This strap closes a cuff round the thigh, and the wearer sets it by hand. Datum: the leg's axis, angles from straight outward toward the front.

1. One end is sewn to the cuff's front lap, at 80 mm radius, between 80 and 120 degrees.
2. From there it crosses to a rigid arm on the outside of the leg: flat face 86 mm from the axis, 50 mm wide. On the way it passes over the arm's shell, which cups the leg at 80 mm outside radius as far as 42 degrees.
3. On the arm is a bar, 10 × 4 mm, 2.3 mm above the face, with 64 mm between its posts.
4. The cuff pulls with about 187 N at the peak: 23 N m at the hip, 123 mm above the strap's middle, through an arm on one side of the leg only. Hook-and-loop tape, 60 mm wide and 2 mm thick, fastens the strap, and must still hold with 50 mm more girth.
5. The free end is handled daily and must not fray.

If the strap simply stuck to the arm, the tape would carry the full 187 N. I take it round the bar and back on to itself instead. The two runs share the pull, so the tape sees about 94 N.

The returning run goes all the way back over the lap. That leaves about 160 mm for tape. With 50 mm more girth the returning run is 50 mm shorter, and the loops under it lie 50 mm further from the bar, so roughly 60 × 60 mm still holds. At 94 N that is 2.6 N/cm² in shear, well within what such tape usually bears, 7 N/cm² or more. The whole strap comes to about 370 mm.

It is 62 mm wide, which fits between the posts with 1 mm at each side and covers the tape's edges. The bare fabric is 1.5 mm thick, so it slides through the 2.3 mm gap under the bar; with half the tape on it, about 2.5 mm, it has to be squeezed through. It is cut flat as a straight strip. The free end is pinked with five teeth 4 mm deep against fraying, and the sewn end stays straight. Pinking alone only slows fraying, though, and this end is pulled every day. So the strap is of woven polyester, which melts cleanly, and its teeth and long edges are sealed with a hot knife.

The part in OpenSCAD (millimetres):

```openscad
/* Thigh strap, about the leg's axis (z): +x is outward and -y the front, so angles toward the front are negative here. z = 0 is the middle of its width. */

$fn = 360;

LEG_X = 82;  // middle of the body to the leg's axis
HIP_X = 173;  // and to the face at the hip from which the arms are measured
ARM_WIDE = 50;
ARM_T = 8;
LOWER_ARM_Z = -13;
BAR_WIDE = 10;
BAR_T = 4;
BAR_GAP = 2.3;
CUFF_T = 3;
ARM_GAP = 1;
STRAP_T = 1.5;
CUFF_RADIUS = HIP_X + LOWER_ARM_Z - ARM_GAP - LEG_X;
STRAP_WIDE = 62;
STRAP_END = 120;
LAP_STEP = CUFF_T + 0.2;
BAR_RAMP = 20;  // the angle at which a strap comes down from its bar
TEETH = 5;  // the straps' pinked ends; the cloth is polyester, and a hot knife seals its teeth and long edges
TOOTH_DEEP = 4;
TAPE_T = 2;  // hook and loop tape, pressed together

function polar(radius, degrees) = radius * [cos(degrees), sin(degrees)];

// Direction of the normal of the line that touches a circle of radius big at the origin and, clockwise of centre, a small one there.
function tangent_angle(centre, big, small) =
    atan2(centre[1], centre[0]) - acos((big - small) / norm(centre));

// Points and headings of a band's middle line. A step of its path is a length, or an arc's [radius, turn].
function along(path, here, heading, k = 0) =
    k == len(path) ? [[here, heading]]
    : is_num(path[k])
        ? concat([[here, heading]], along(path, here + polar(path[k], heading), heading, k + 1))
        : let (
            turn = path[k][1],
            radius = sign(turn) * path[k][0],
            centre = here + polar(radius, heading + 90),
            n = ceil($fn * abs(turn) / 360)
        )
        concat(
            [for (i = [0 : n - 1])
                let (turned = heading + turn * i / n)
                [centre - polar(radius, turned + 90), turned]],
            along(path, centre - polar(radius, heading + turn + 90), heading + turn, k + 1)
        );

module make_band(line, thick, wide) {
    left = [for (p = line) p[0] + polar(thick / 2, p[1] + 90)];
    right = [for (i = [len(line) - 1 : -1 : 0]) line[i][0] - polar(thick / 2, line[i][1] + 90)];
    linear_extrude(wide, center = true)
        polygon(concat(left, right));
}

// A layer so far out from a strap's inner face, on its way from the arm's face over the front corner and the shell:
// its radius at the corner and on the lap, where it lands, and the straight length between.
CORNER = [CUFF_RADIUS + ARM_GAP + ARM_T - STRAP_T, 0.5 - ARM_WIDE / 2];
function bend(out) = STRAP_T + out;
function lap_radius(out) = CUFF_RADIUS + LAP_STEP + out;
function lands(out) = tangent_angle(CORNER, lap_radius(out), bend(out));
function span(out) = sqrt(pow(norm(CORNER), 2) - pow(lap_radius(out) - bend(out), 2));

BAR_TURN = (BAR_GAP + BAR_T) / 2;  // radius of a strap round its bar
RAMP_FALL = 2 * BAR_TURN - STRAP_T - TAPE_T;
RAMP_RUN = (RAMP_FALL - 2 * BAR_TURN * (1 - cos(BAR_RAMP))) / sin(BAR_RAMP);
RAMP_END = (BAR_T - BAR_WIDE) / 2 - 2 * BAR_TURN * sin(BAR_RAMP) - RAMP_RUN * cos(BAR_RAMP);
RAMP_TO_CORNER = RAMP_END + ARM_WIDE / 2 - 0.5;

// Sewn to the cuff's lap, it runs over the shell and the arm, round the bar and back, and hooks on to itself: the hooks bear half the cuff's pull.
inner = STRAP_T / 2;
outer = 1.5 * STRAP_T + TAPE_T;
first = TOOTH_DEEP / lap_radius(inner) * 180 / PI - STRAP_END;
there = [
    [lap_radius(inner), lands(inner) - first],
    span(inner),
    [bend(inner), -lands(inner)],
    (ARM_WIDE + BAR_WIDE - BAR_T) / 2 - 0.5
];
turn = [
    [BAR_TURN, -180],
    BAR_WIDE - BAR_T,
    [BAR_TURN, -BAR_RAMP],
    RAMP_RUN,
    [BAR_TURN, BAR_RAMP],
    RAMP_TO_CORNER
];
down = [
    [bend(outer), lands(outer)],
    span(outer),
    [lap_radius(outer), -STRAP_END - lands(outer)]
];
strap_line = along(concat(there, turn, down), polar(lap_radius(inner), first), first + 90);

// The notches in a strap's end, which lies along y from 0 to wide, with the strap toward -x.
module pinking(wide) {
    points = [for (k = [2 * TEETH : -1 : 0])
        [k % 2 == 1 ? 0.5 : -TOOTH_DEEP, wide * k / (2 * TEETH)]];
    polygon(concat(points, [[-TOOTH_DEEP, -1], [1, -1], [1, wide + 1], [-TOOTH_DEEP, wide + 1]]));
}

module strap() {
    end = strap_line[len(strap_line) - 1];
    difference() {
        make_band(strap_line, STRAP_T, STRAP_WIDE);
        translate([end[0][0], end[0][1], -STRAP_WIDE / 2])
            rotate([90, 0, end[1]])
                linear_extrude(2 * STRAP_T, center = true)
                    pinking(STRAP_WIDE);
    }
}

strap();
```
